Inside a drone's body, one bracket on the right edge of the equipment deck locates the wing. Datum: deck top, and the axis of the wing tube's sleeve, 37.2 mm above it. Positions are fore or aft of that axis, then height.

- Sleeve: 22 mm outside, ending 1.2 mm inside the bracket's outer face. A 20 mm tube passes on outward. Load 350 N up.
- Incidence pin, 6 mm: 45 aft, 34 high; 70 N.
- Two sockets, 22 x 9 mm and 10 deep, flush outside: 27 fore, 37 high; 28 aft, 36 high. The fore one's wires leave it downward.
- Fuel fitting, 12 mm: 26 fore, 66 high. The left bracket is this one's mirror image, but has its fitting 5 aft.
- M3 screws from outside: 46 fore, 35 high; 77 aft, 47.5 high.
- M3 screws up through the deck: 46 fore and 76 aft, 8.2 inboard of the outer face.
- A 3 mm bulkhead, front face 12.5 aft, ends here, 10.2 inboard of the outer face.
- The deck slides into the body with 0.3 mm of play.

Yearly need: 50.

Many seats at fixed places on one thin wall make this a printed part, in PA12. It is printed flat so that the sleeve's seat stays round.

The base is a plate 140 x 73 x 1.6 mm, with its outer edges chamfered 0.9 mm to lead it into the body. The sleeve is glued into a 22.4 mm bore, 8.8 mm long, so 350 N presses on it with only 1.8 MPa. A lip with a 20.5 mm hole stops the sleeve and lets the wing tube pass. A 2 mm web stiffens this seat from below. The load pulls the bracket up off the deck, and the glued bulkhead close behind the sleeve holds it down: 350 N on 4.8 x 73 mm of glue is 1 MPa, little for epoxy on roughened PA12. The two deck screws keep the bracket from tipping.

The pin has a 6.3 mm hole in a boss 10 mm deep. Sockets and fuel fitting are glued into collars, flush with the face, so nothing catches as the deck slides. A second fitting seat lies 31 mm aft of the first. The M3 screws go into heat-set inserts, and a thin upright rib takes the bulkhead's glue.

CAD program (build123d, mm):

```python
"""Right wing cheek, drawn in the aircraft's place: x to the right from its middle, y forward, z up.
Stations run aft from the nose, so that y is minus the station. The deck's top lies at z = 135,
the sleeve's axis at station 470 and z = 172.2, and the bracket's outer face at x = 96.2.
"""

from functools import cache
from build123d import *

DOWN = (0, 0, -1)
RIGHT = (1, 0, 0)
LEFT = (-1, 0, 0)
FORE = (0, 1, 0)
AFT = (0, -1, 0)
SIDES = (1, -1)  # right, left
ADD = Mode.ADD
CUT = Mode.SUBTRACT
HANGS = (Align.CENTER, Align.CENTER, Align.MAX)
FIT = 0.3  # a side, between pieces that plug together
BOND = 0.2
SNUG = 0.1
INSERT_D = 4
INSERT_HOLE = 7
BOSS_D = 9
PLY = 3
LEAD_IN = 0.9  # chamfer on what slides into the shell
BODY_W = 195
SKIN = 1
HALF = BODY_W / 2
GRIP = SKIN + FIT  # from the shell's outside to what plugs into it
LINER = HALF - GRIP
FILLER_S = 475
VENT_S = 444
DOT_Z = 201
DOT_BORE = 12
FRAME_WALL = 1.6
DECK_Z = 135
DECK_UNDER = DECK_Z - PLY
CHEEK_S, CHEEK_TOP, CHEEK_DEPTH, FIREWALL_S = (416, 556), 208, 10, 482.5
WING_Z = 158
SPAR_S = 470
SPAR_Z = WING_Z + 14.2
SPAR_D = 22
SPAR_BORE = 20
PLUG_W, PLUG_H, PLUG_L, PLUGS = 22, 9, 10, [(443, WING_Z + 14), (498, WING_Z + 13)]  # motor and signal plugs
PLUG_WALL = 1.2
PIN_S = 515
PIN_Z = WING_Z + 11
PIN_D = 6


def spot(x, station, z):
    return Vector(x, -station, z)


def seat(x, station, z, way, x_dir=None):
    """A place whose z axis points along way: out of a screw's head, or along a unit's axis."""
    return Plane(spot(x, station, z), x_dir=x_dir, z_dir=way).location


def sunk(seats, depth):
    return [place * Pos(0, 0, -depth) for place in seats]


def along(x):
    """Sketch plane with station and z as its axes; it extrudes to the left."""
    return Plane((x, 0, 0), x_dir=AFT, z_dir=LEFT)


def block(x0, x1, s0, s1, z0, z1, mode=ADD):
    with Locations(spot((x0 + x1) / 2, (s0 + s1) / 2, (z0 + z1) / 2)):
        Box(abs(x1 - x0), s1 - s0, z1 - z0, mode=mode)


def posts(seats, d, depth, mode=ADD):
    """Round posts that run down from their seats."""
    with Locations(*seats):
        Cylinder(d / 2, depth, align=HANGS, mode=mode)


def bores(seats, d, depth):
    posts(seats, d, depth, CUT)


def insert_bosses(seats):
    posts(seats, BOSS_D, INSERT_HOLE)
    bores(seats, INSERT_D, INSERT_HOLE)


def window(plane, u0, u1, v0, v1, radius):
    with BuildSketch(plane) as sketch:
        with Locations(((u0 + u1) / 2, (v0 + v1) / 2)):
            RectangleRounded(abs(u1 - u0), abs(v1 - v0), radius)
    return sketch.sketch


def plug_outline(x, station, z, grown):
    """A wing plug's section, grown all round."""
    return window(along(x), station - PLUG_W / 2 - grown, station + PLUG_W / 2 + grown, z - PLUG_H / 2 - grown, z + PLUG_H / 2 + grown, 2 + grown)


def flank(side, station, z):
    return seat(side * HALF, station, z, (side, 0, 0), FORE)


def under_deck(*places):
    return [seat(x, station, DECK_UNDER, DOWN) for x, station in places]


FILLET_SCREWS = {side: [flank(side, 424, WING_Z + 12), flank(side, 547, WING_Z + 24.5)] for side in SIDES}
CHEEK_FEET = {side: under_deck((side * 88, 424), (side * 88, 546)) for side in SIDES}


def plug_seats(x0, x1, grown, mode):
    for station, z in PLUGS:
        extrude(plug_outline(x1, station, z, grown), x1 - x0, mode=mode)


SLEEVE_HALF = 95


@cache
def make_right_wing_cheek():
    """Carries the joiner's sleeve, the incidence pin, the root fairing's screws and the wing's two sockets.
    These lie flush with it, so that the chassis slides in and out of the shell with its harness whole."""
    def pad(station, z):
        return [seat(LINER, station, z, RIGHT)]

    with BuildPart() as cheek:
        extrude(window(along(LINER), *CHEEK_S, DECK_Z, CHEEK_TOP, 3), FRAME_WALL)
        chamfer(cheek.faces().sort_by(Axis.X)[-1].edges(), LEAD_IN)
        block(LINER - CHEEK_DEPTH, LINER - 1, CHEEK_S[0] + 3, CHEEK_S[1] - 3, DECK_Z, DECK_Z + 2)
        block(LINER - 7, LINER - 1, SPAR_S - 1, SPAR_S + 1, DECK_Z, SPAR_Z)
        block(LINER - CHEEK_DEPTH - 5, LINER - 1, FIREWALL_S + PLY + SNUG, FIREWALL_S + PLY + 1.4, DECK_Z, CHEEK_TOP)  # the firewall is bonded to this rib
        plug_seats(LINER - PLUG_L, LINER, BOND + PLUG_WALL, ADD)
        posts(pad(SPAR_S, SPAR_Z), SPAR_D + 6, CHEEK_DEPTH)
        posts(pad(PIN_S, PIN_Z), PIN_D + 5, CHEEK_DEPTH)
        bores([seat(SLEEVE_HALF, SPAR_S, SPAR_Z, RIGHT)], SPAR_D + 2 * BOND, CHEEK_DEPTH)
        bores(pad(SPAR_S, SPAR_Z), SPAR_BORE + 0.5, CHEEK_DEPTH)
        bores(pad(PIN_S, PIN_Z), PIN_D + 0.3, CHEEK_DEPTH)
        for station in (FILLER_S, VENT_S):
            posts(pad(station, DOT_Z), DOT_BORE + 3, 8)
            bores(pad(station, DOT_Z), DOT_BORE + 2 * BOND, 8)
        plug_seats(LINER - CHEEK_DEPTH - 5, LINER, BOND, CUT)
        station, z = PLUGS[0]
        block(LINER - PLUG_L, LINER - FRAME_WALL, station - 6, station + 6, z - PLUG_H, z, CUT)  # the motor's leads leave downward
        insert_bosses(sunk(FILLET_SCREWS[1], GRIP) + sunk(CHEEK_FEET[1], PLY))
    return cheek.part


result = make_right_wing_cheek()
```
